In this ear tag applicator a lever with two teeth pushes the pin's plunger down, slips off near the end, and must catch it again when the handles open. The collar on the plunger is what the teeth push. Datum: pin axis and the collar's underside; "behind" means toward the lever's pivot, 68 mm away.

- Plunger: 4.97 mm round, flats 4.17 mm apart, facing the teeth; a 6.5 mm sole carries the collar.
- Teeth: 8 mm apart, in a slot 15.2 mm wide. Their release edge is 68.8 mm from the pivot, and the datum starts 42 mm above the pivot along the pin. Release is wanted after 28.6 mm.
- Latch spring: 6.4 mm inside, pressing down from a clip 11.2 mm up. The collar must be able to lift 3 mm.
- If the pin sticks, the teeth must be able to pass on opening.
- Push 424 N, greased, 20,000 a year.

Two things must pass the teeth in different ways: the body always, the contact surface only after release. So the body is trimmed to 7.2 mm, inside the 8 mm gap, and a cross bar 13.2 mm long reaches under the teeth but clears the 15.2 mm slot.

At 28.6 mm of stroke the bar's top edge is 15.8 mm above the pivot, and the release edge is then 67 mm out. The bar's straight front edge is therefore 1 mm behind the axis. The bar is 3 mm wide, and its crowned top keeps the contact a line as the teeth tilt. Its flanks are bevelled 30°, so the collar can ride over them. But it lifts only 11.2 − 7.2 = 4 mm before it meets the clip, and passing takes 3 mm of that even with the pin fully up. So the teeth can't pass a pin that sticks partway: they pull it up by the clip, and the handles may have to be drawn open by hand. A pin that is jammed fast keeps them from opening, and there the need is not met as drawn. More lift is no cure, as it would take nearly the whole stroke; the teeth would have to give way instead.

The push lies up to 4 mm off the axis. A sleeve 7.2 mm high keeps the collar from cocking, with a pair of forces of at most 424 × 4 / 7.2 = 236 N. Its upper part is 6.3 mm across and centres the spring.

Bar, sleeve and flatted bore in one small hard piece suit metal injection moulding, in 420 stainless; the bore is broached before hardening.

The model, in OpenSCAD:

```openscad
// Latch collar. The teeth lie across its crowned bar in a line, close to the
// axis, and leave it over a straight edge. Its sleeve keeps it from cocking.

$fn = 96;

EDGE = 1;
BEVEL = 30;
COLLAR_D = 11;
COLLAR_H = 2.2;
SLEEVE_D = 7;
PLAY = 0.03;
// two flats key the collar to the plunger
ROD_D = 5;
ROD_AF = 4.2;
// the collar's cross bar, on which the teeth bear
SEAR_AT = -2.5;
SEAR_W = 3;
SEAR_HALF = 6.6;
SEAR_LOW = 0.5;
SEAR_TOP = 2.5;
SEAR_CROWN = 8;
SLEEVE_H = 4.2;
GUIDE_D = 6.3;
GUIDE_H = 7.2;
eps = 0.01;

// A round bar with two flats along x.
module flatted(d, across, height) {
    linear_extrude(height)
        intersection() {
            circle(d = d);
            square([2 * d, across], center = true);
        }
}

w = SEAR_W / 2;
edge = SEAR_TOP - pow(w, 2) / (2 * SEAR_CROWN);
low = w - (COLLAR_H - SEAR_LOW) * tan(BEVEL);

module collar() {
    r = COLLAR_D / 2;
    steps = 24;
    intersection() {
        rotate_extrude()
            polygon(concat(
                [[0, 0]],
                [for (i = [0 : steps])
                    let (a = -90 + 90 * i / steps)
                    [r - EDGE + EDGE * cos(a), EDGE + EDGE * sin(a)]],
                [[r, COLLAR_H], [0, COLLAR_H]]
            ));
        cube([2 * COLLAR_D, SLEEVE_D + 0.2, 2 * COLLAR_D], center = true);
    }
}

module sear() {
    rise = SEAR_TOP - edge;
    r = (pow(w, 2) + pow(rise, 2)) / (2 * rise);
    half = asin(w / r);
    steps = 16;
    translate([SEAR_AT, 0, 0])
        rotate([90, 0, 0])
            linear_extrude(2 * SEAR_HALF, center = true)
                polygon(concat(
                    [[-w, COLLAR_H], [-low, SEAR_LOW], [low, SEAR_LOW], [w, COLLAR_H]],
                    [for (i = [0 : steps])
                        let (a = half * (1 - 2 * i / steps))
                        [r * sin(a), SEAR_TOP - r + r * cos(a)]]
                ));
}

module sleeve() {
    translate([0, 0, 1])
        cylinder(d = SLEEVE_D, h = SLEEVE_H - 1);
}

module guide() {
    translate([0, 0, 1])
        cylinder(d = GUIDE_D, h = GUIDE_H - 1);
}

difference() {
    union() {
        collar();
        sear();
        sleeve();
        guide();
    }
    translate([0, 0, -eps])
        flatted(ROD_D + PLAY, ROD_AF + PLAY, GUIDE_H + 2 * eps);
}
```
